- Covers an LED strip that runs down the front corner of an arcade cabinet, and lets its light out to the front and the side.
- It sits in a notch of an aluminium post, 28 by 28 mm, open to both outer faces. At each outer edge of the notch a lip 1.5 mm thick reaches 3 mm in front of the cover.
- The LED strip sticks to a bevel across the notch's inner corner, with legs of 6 mm.
- The post is 1,801 mm long. A floor pan closes its lower end, and the roof is fitted after the cover. A cap screwed to the roof's corner hides the top 28 mm of the post, and comes off with the roof.
- Indoors, up to 25 K warmer than at assembly. Customers knock against it.
- It must come out without tools once the roof is off.
- 800 a year.

One constant section, 1.8 m long, that must pass light and take knocks: that is an extrusion in polycarbonate, sawn to length.

The section is a quarter round about the notch's inner corner, with a wall of 1.5 mm. Its outer radius of 26.1 mm leaves 0.4 mm behind each lip. The two long edges stop 0.4 mm short of the notch's walls, so they lap 2.6 mm behind the lips. The lips hold the cover, and it slides in from above without screws or glue. Five ribs stand 0.6 mm proud along the outside.

Length needs care, because polycarbonate grows more than aluminium. Over 25 K the difference is 1,797 × 25 × (65 − 23) × 10⁻⁶ = 1.9 mm. The cover is therefore 1,797 mm long. It stands on the pan and has 4 mm free at the top, about twice what it needs.

CAD program (OpenSCAD, mm):

```openscad
// Light cover.

$fn = 96;

PANEL = 1;
BASE = 2;
UNDER = 113;
ROOF = 1917;
POST_FOOT = UNDER + BASE;
POST_TOP = ROOF - PANEL;
LIGHT_NOTCH = 28;
LIGHT_LIP = 1.5;
LIGHT_WALL = 1.5;
COVER_LENGTH = POST_TOP - POST_FOOT - 4;  // polycarbonate grows 2 mm more than the post in 25 K; the cap hides the gap
COVER_PLAY = 0.4;

// A quarter round with five ribs, about the inner corner of the post's notch.
module light_cover_section() {
    outside = LIGHT_NOTCH - LIGHT_LIP - COVER_PLAY;
    intersection() {
        difference() {
            union() {
                circle(outside);
                for (angle = [-75 : 15 : -15])
                    rotate(angle)
                        translate([outside - 0.9, 0])
                            circle(1.5);
            }
            circle(outside - LIGHT_WALL);
        }
        translate([COVER_PLAY, -LIGHT_NOTCH])
            square(LIGHT_NOTCH - COVER_PLAY);
    }
}

linear_extrude(COVER_LENGTH)
    light_cover_section();
```
